The plastic cap on a robot's shoulder must keep dust and splashes (IP54) out of the electronics behind it. It closes on a flat milled rim of a casting, an oval of about 160 × 175 mm with a wall about 8 mm wide. The casting's outer skin may lie up to 1 mm off its place. When the cap's feet touch, a step in its edge stands 2.2 mm above the rim. The step is 2.2 mm wide, behind an outer lip of 1 mm. Four M3 screws through plastic give the closing force, so it must stay low. The cap comes off for service; 500 sets are made each year.

Low closing force and an uneven plastic edge call for a soft seal, so this is EPDM sponge. At 3 mm thick, it is pressed to 2.2 mm, a squeeze of 27%. The cap's feet set this height, so tightening the screws can't crush it.

The strip is 2 mm wide to fit the step. Its middle runs 2.25 mm inside the outer skin, so its outer edge is 1.25 mm in at the cap's step. The rim slants across the housing, so at its low end this edge meets the casting only 0.9 mm in. If the casting's skin lies 1 mm off there, 0.1 mm of the strip hangs over, and the other 1.9 mm still bears on flat metal.

It is one closed oval, because a cord would have a joint that can leak. A laser cuts it flat from sheet, and no cutting die is needed for 500 a year. Glued into the cap's step, it comes away with the cap and goes back in the same place.

The part in FreeCAD (millimetres):

```python
"""Shoulder gasket. EPDM sponge, glued into the cap's rebate; it bears on the flat rim wherever the cast skin lies, and the cap's feet stop its squeeze"""

import math
import FreeCAD as App
import Part
from FreeCAD import Vector

barrel_d = 154
side = 90  # centre to the two mouths
belly = 83  # radius at the centre
back, back_r = 124, 60  # centre to the end of the cap, and the radius there
rim, slant = 57, 28  # centre to the slanted rim, and its slant
GASKET_T, GASKET_W, GASKET_INSET, GASKET_SEAT = 3, 2, 2.25, 2.2  # sponge, squeezed by 27% between the cap's rebate and the flat rim


def polar(r, angle):
    return r * math.cos(math.radians(angle)), r * math.sin(math.radians(angle))


def spaced(count, start=0.0):
    return [start + 360 * k / count for k in range(count)]


def girth(x):
    """The barrel's radius: fullest at the centre, drawn in toward the mouth and the cap."""
    return belly - (belly - barrel_d / 2) * (x / side) ** 2 if x > 0 else belly - (belly - back_r) * (-x / back) ** 2.5


def gasket_line(offset=0.0):
    """The middle of the gasket, or a line beside it, on its seat in the cap."""
    cos_slant, sin_slant = polar(1, slant)
    origin = Vector(-rim - GASKET_SEAT * cos_slant, 0, GASKET_SEAT * sin_slant)
    uphill = Vector(sin_slant, 0, cos_slant)
    points = []
    for angle in spaced(24):
        (c, s), x = polar(1, angle), -rim
        for _ in range(8):
            r = girth(x) - GASKET_INSET * math.hypot(1, girth(x + 0.5) - girth(x - 0.5))
            x = origin.x + (r * s - origin.z) * math.tan(math.radians(slant))
        points.append(Vector(-r * c, (Vector(x, r * c, r * s) - origin).dot(uphill), 0))
    outward = [(a - b).normalize().cross(Vector(0, 0, 1)) for a, b in zip(points[-1:] + points, points[1:] + points[:1])]
    points = [point + way * offset for point, way in zip(points, outward)]
    return Part.Wire([Part.Arc(points[k - 2], points[k - 1], points[k]).toShape() for k in range(0, len(points), 2)])


outer = Part.Face(gasket_line(GASKET_W / 2)).extrude(Vector(0, 0, GASKET_T))
inner = Part.Face(gasket_line(-GASKET_W / 2)).extrude(Vector(0, 0, GASKET_T))
gasket = outer.cut(inner)

result = gasket
Part.show(result)
```
